A pneumatic control box on a lifting arm needs its lower end closed. The box's folded shell is 450 mm wide and 210 mm deep outside, of 1.5 mm sheet with corners of 3.1 mm radius. Its front is open for the door, but for a 16 mm lip at each side. Measured from the middle of the back edge and seen from the door, three lines leave downward, all 31.9 mm forward: a 22 mm hose at 110 mm left and a 25 mm bundle at 52 mm right, both in grommets for 40 mm holes, and a 6 mm tube at 25 mm left, in a grommet for a 25 mm hole. The valves inside exhaust into the box, up to about 17 litres of free air a second. Twenty boxes a year, indoors.

The grommets' grooves suit thin sheet, and the shell is 1.5 mm, so the floor is the same 1.52 mm DC01. It welds to the shell without burning through and takes paint. It is a flat laser-cut blank with the shell's own outline, 450 x 210 mm, so it needs no flanges and the seam runs along the back, the sides and the two lips. The 418 mm of front edge between the lips stays free, and the door shuts against it.

The exhaust must get out, or pressure builds behind the door. Six slots of 100 x 6 mm at 30 mm pitch give about 3,550 mm², so 17 l/s leaves at roughly 5 m/s. They face the ground, where water and dust don't fall in. They lie 90 to 190 mm from the back edge, 38 mm clear of the grommet holes.

The model, in CadQuery:

```python
"""Box floor, drawn underside up: z points down in the box. The origin is the middle of the back edge, and y runs toward the door."""

import cadquery as cq

T2 = 1.52
BOX_WIDE = 450
BOX_DEEP = 210
BOX_R = 1.6
PANEL_T = 1.9
PANEL_RISE = 12
PANEL_TOP = PANEL_RISE + PANEL_T
PORT_Z = 18
BOOSTER_AT = (-110, -160)
GUARD_AT = (-25, -130)
PILOT_X = GUARD_AT[0]
BUNDLE_X = 52
VENTS, VENT_SLOT, VENT_PITCH, VENT_Y = 6, (100, 6), 30, 140  # in the floor, for the valves' exhaust
GROMMET_HOLE = 25
BUNDLE_GROMMET_HOLE = 40
FLOOR_HOLES = [((x, PANEL_TOP + PORT_Z), d) for x, d in ((PILOT_X, GROMMET_HOLE), (BOOSTER_AT[0], BUNDLE_GROMMET_HOLE), (BUNDLE_X, BUNDLE_GROMMET_HOLE))]
BOX_CORNER = BOX_R + T2


def make_box_roof():
    return (
        cq.Workplane("XY")
        .box(BOX_WIDE, BOX_DEEP, T2, centered=(True, False, False))
        .edges("|Z")
        .fillet(BOX_CORNER)
    )


floor = make_box_roof()
for point, diameter in FLOOR_HOLES:
    floor = floor.cut(cq.Workplane("XY").moveTo(*point).circle(diameter / 2).extrude(T2))

vents = (
    cq.Workplane("XY")
    .center(0, VENT_Y)
    .rarray(VENT_PITCH, 1, VENTS, 1)
    .slot2D(*VENT_SLOT, angle=90)
    .extrude(T2)
)

result = floor.cut(vents)
```
